Seven crosswise members are wanted in a tray-sowing machine, all to one drawing. Four lie under a sheet-metal deck; three bridge pairs of posts and carry the working stations.

Requirements:
- Fit between side beams or posts whose inner faces are 530 mm apart. The posts are 40 mm square.
- Measured from mid-length, stations attach on a side face with M8 screws at ±48 mm or M6 at ±45 mm, and hangers underneath at ±198 mm or in the middle. All must be adjustable sideways on assembly.
- Worst load: an air cylinder at mid-length pushes up with 490 N, 50 mm to one side of the member's centre line. Bending must stay below 0.5 mm, or the row of hollows loses depth.
- Damp greenhouse air.
- 70 pieces a year.

One drawing for seven places, with stations on different faces, calls for the same fixing on all four sides. I use 40 x 40 mm aluminium slotted profile, sawn to 530 mm and otherwise left alone. Every screw position is then set by sliding a nut, and no member can be fitted the wrong way round.

The bridge under the cylinder settles the size. With I = 9.4 cm⁴, 490 N at the middle bends it 490 x 530³ / (48 x 70 000 x 94 000) = 0.23 mm, at 65 N m / 4.7 cm³ = 14 MPa. In 30 mm profile, with a third of that I, it would bend about 0.65 mm and miss the limit.

The offset adds 490 x 0.05 = 25 N m of twist, which the end brackets must hold. It also turns the slotted profile, whose torsion constant is only about 0.9 cm⁴. With the cylinder's mounting plate screwed on at ±48 mm alone, half the twist, over the roughly 180 mm free on each side, gives 12 250 x 180 / (26 000 x 9 000) = 0.0094 rad, or 0.47 mm more lift at the cylinder, 50 mm out. With the bending that makes 0.70 mm, which misses the 0.5 mm limit by 0.2 mm. A 40 x 80 mm bridge would be stiff enough, but needs a second drawing.

So I ask the designer of that plate, which is 15 mm thick and 80 mm high, to lengthen it from 120 to 430 mm and to add an M8 screw at ±200 mm, into the same slot. The plate, with 7.9 cm⁴ against twist, then carries it out to these screws, and the profile only over the last 25 mm before each bracket: 12 250 x 200 / (26 000 x 79 000) + 12 250 x 25 / (26 000 x 9 000) = 0.0025 rad, or 0.13 mm. With the bending the cylinder lifts 0.36 mm, inside the limit. The longer plate weighs 1.0 kg more, and the cylinder's two switch leads, which run along this face, must pass in front of it. All seven members stay alike. The 40 mm width also matches the posts, so brackets sit flush. The mill's anodising is the finish; only the cut ends are bare.

The part in CadQuery (millimetres):

```python
"""Cross member, drawn along z from one end; mid-length, from which the brief measures, is at z = 265."""

import cadquery as cq

size, slot, lip, cavity, shoulder = 40, 8.2, 3, 10.2, 12
floor, core, void, wall, corner = 6.8, 6.8, 12.2, 2, 3
BEAM_Y = 285
INNER_Y = BEAM_Y - 20

length = 2 * INNER_Y

half = size / 2
root = cavity - shoulder + floor
flank = [
    (floor, root),
    (shoulder, cavity),
    (half - lip, cavity),
    (half - lip, slot / 2),
    (half, slot / 2),
]
void_size = half - wall - void
void_pitch = 2 * void + void_size

groove = (
    cq.Workplane("XY")
    .polyline([(u, -v) for u, v in flank] + flank[::-1])
    .close()
    .extrude(length)
)
voids = (
    cq.Workplane("XY")
    .rarray(void_pitch, void_pitch, 2, 2)
    .rect(void_size, void_size)
    .extrude(length)
    .edges("|Z")
    .fillet(1)
)

bar = (
    cq.Workplane("XY")
    .rect(size, size)
    .extrude(length)
    .edges("|Z")
    .fillet(corner)
)
for angle in (0, 90, 180, 270):
    bar = bar.cut(groove.rotate((0, 0, 0), (0, 0, 1), angle))
bar = bar.cut(cq.Workplane("XY").circle(core / 2).extrude(length))
bar = bar.cut(voids)

result = bar
```
